- Ends the straightening of an artificial knee softly and silently, at every step.
- Datum: the knee axis, with distances forward and up.
- It lies on a flat ledge of the aluminium frame, 1 mm up, which reaches from 20.5 to 35 mm forward.
- The knee head's flat underside comes down on it. With the knee straight, that face is 4 mm up, 36 mm wide, and reaches from 20.6 to 31.5 mm forward.
- Toe-off presses the knee straight with 87 N m.
- The straight position should not drift by more than about half a degree under load.
- Sweat, dust and splashes reach it.
- 150 a year.

The gap fixes the thickness at 3 mm, so the area has to keep the pressure down. I use the head's whole width: 36 mm by 11 mm, from 21 to 32 mm forward. The head covers 10.5 mm of that. At a mean lever of 26 mm, 87 N m make 3.3 kN, and on 378 mm² that is about 9 MPa.

Soft rubber would squeeze out at that pressure, and metal or hard laminate would knock. Hard polyurethane, 55 Shore D, should give about 0.2 mm, which is 0.4° at this lever. Both figures want a test. The pad is milled from sheet, so it needs no mould. Its corners have a 1 mm radius, and it is bonded to the ledge.

CAD program (CadQuery, mm):

```python
"""Knee stop pad. y points backward and z up; the origin lies 1 mm above the knee axis, level with the ledge."""

import cadquery as cq

PAD_T = 3
KNEE_PAD = ((-18, 18), (-32, -21))

(x0, x1), (y0, y1) = KNEE_PAD
thickness = PAD_T

result = (
    cq.Workplane("XY")
    .center((x0 + x1) / 2, (y0 + y1) / 2)
    .rect(x1 - x0, y1 - y0)
    .extrude(thickness)
    .edges("|Z")
    .fillet(1)
)
```
